- Behind the 10.4 inch display of a furnace's touch front stand two upright bars. Each backs the display through a foam pad, and carries a cable tie mount.
- Datum: the frame's rear seating face, at mid-height of the display's opening.
- The opening is 177.5 mm high. M3 threads lie above and below it, at ±95. The pocket round them ends at ±104.
- The display's back lies 2 mm in front of the seating face. The pad, 10 x 100 x 3, is glued to the bar and squeezed to 2 mm.
- The tie mount, 12.5 x 20, sticks on the rear 40 mm below the middle. Its leads cross the bar, so its 20 mm side does too.
- Fingers push on the glass, whose own tape takes that load; the bar feels only the soft pad.
- Yearly need: 800.

Only a soft pad presses on this bar, and its two seats on the frame lie in one plane. A plain strip is enough: 5052-H32, 2 mm thick, laser-cut with no bend.

It is 202 mm long. Each end lies on the frame for 12 mm beyond the opening, and still has 3 mm to the pocket's wall, so it drops in without fitting. The two Ø3.4 holes are 190 mm apart and 6 mm from the ends.

The width comes from the tie mount: its 20 mm side lies across the bar, and a narrower strip would leave part of the adhesive in the air. The 10 mm pad then has 5 mm to spare on either side.

Leads are tied across the long edges, so the bar is tumbled to take off the laser's burr, and its corners are rounded to R3.

The model, in OpenSCAD:

```openscad
// Display bar.

$fn = 96;

eps = 0.01;

function row(pitch, count) = [for (k = [0 : count - 1]) pitch * (k - (count - 1) / 2)];

CLEARANCE = 3.4;  // M3
STRIP_R = 3;
BAR_W = 20;
BAR_L = 202;
BAR_T = 2;
BAR_SCREWS = row(190, 2);  // along y

module holes(ys, d, depth) {
    for (y = ys)
        translate([0, y, -eps])
            cylinder(d = d, h = depth + 2 * eps);
}

module bar() {
    difference() {
        linear_extrude(BAR_T)
            offset(r = STRIP_R)
                square([BAR_W - 2 * STRIP_R, BAR_L - 2 * STRIP_R], center = true);
        holes(BAR_SCREWS, CLEARANCE, BAR_T);
    }
}

bar();
```
